We need the piece that carries one side of a push handle on a wheeled washer; two per machine, 40,000 a year. Take as datum the corner where its horizontal and rising centrelines meet. The horizontal run goes forward along the inside of a 2.5 mm steel side wall. Two M8 carriage bolts cross it there, 78 and 133 mm ahead of the corner, each in a 15 mm sleeve that takes the clamping. A deck lies 17.5 mm above the centreline. The rising run leans 12 degrees to the rear. The handle's tube, 35 mm bore and 1.5 mm wall, slides down over it to 262 mm from the corner. An M6 carriage bolt crosses both at 306 mm, its square neck reaching 4 mm in from the handle's outside. Panel screws enter the handle's bore from 520 mm up. The worst load is 125 N straight down, 782 mm up the leaning line. It stands outdoors and in damp sheds.

One bent tube does both runs, with no weld at the corner. I choose S235 tube, 34 x 2 mm: it slides in the 35 mm handle with 0.5 mm all round and clears the deck by 0.5 mm.

The load acts 241 mm behind the nearer frame bolt, so the moment is 30 N·m. On a section modulus of 1,520 mm³, a little less at the hole, that is about 21 MPa.

The bend has a 51 mm centreline radius, 1.5 diameters, and the frame holes stay on the straight. They are 15.5 mm, to pass the sleeves. The handle bolt's hole is 6.8 mm square, because the bolt's neck reaches through the handle's wall into this one and is kept from turning by both. The leg runs up to 430 mm, which gives the handle 168 mm of overlap and stays clear of the panel screws. Powder coating follows bending and piercing.

The model, in CadQuery:

```python
"""Handle support."""

import math

import cadquery as cq

SQUARE_M6 = 6.8
SUPPORT_D, SUPPORT_WALL, SUPPORT_R = 34, 2, 51
LEAN = 12
CORNER_Y = 573
SUPPORT_Y, SUPPORT_TOP, SUPPORT_BOLTS = 420, 430, (440, 495)
HANDLE_BOLT = 306
CRUSH_HOLE = 15.5

lean_y, lean_z = math.sin(math.radians(LEAN)), math.cos(math.radians(LEAN))
# distance from the corner to each end of the bend
bend = SUPPORT_R * math.tan(math.radians((90 - LEAN) / 2))

path = (
    cq.Workplane("YZ")
    .moveTo(SUPPORT_Y - CORNER_Y, 0)
    .lineTo(-bend, 0)
    .tangentArcPoint((bend * lean_y, bend * lean_z), relative=False)
    .lineTo(SUPPORT_TOP * lean_y, SUPPORT_TOP * lean_z)
)

support = (
    cq.Workplane("XZ", origin=(0, SUPPORT_Y - CORNER_Y, 0))
    .circle(SUPPORT_D / 2)
    .circle(SUPPORT_D / 2 - SUPPORT_WALL)
    .sweep(path)
)

bolt_holes = (
    cq.Workplane("YZ")
    .pushPoints([(y - CORNER_Y, 0) for y in SUPPORT_BOLTS])
    .circle(CRUSH_HOLE / 2)
    .extrude(SUPPORT_D, both=True)
)

square_hole = (
    cq.Workplane("XY")
    .box(2 * SUPPORT_D, SQUARE_M6, SQUARE_M6)
    .translate((0, 0, HANDLE_BOLT))
    .rotate((0, 0, 0), (1, 0, 0), -LEAN)
)

result = support.cut(bolt_holes).cut(square_hole)
```
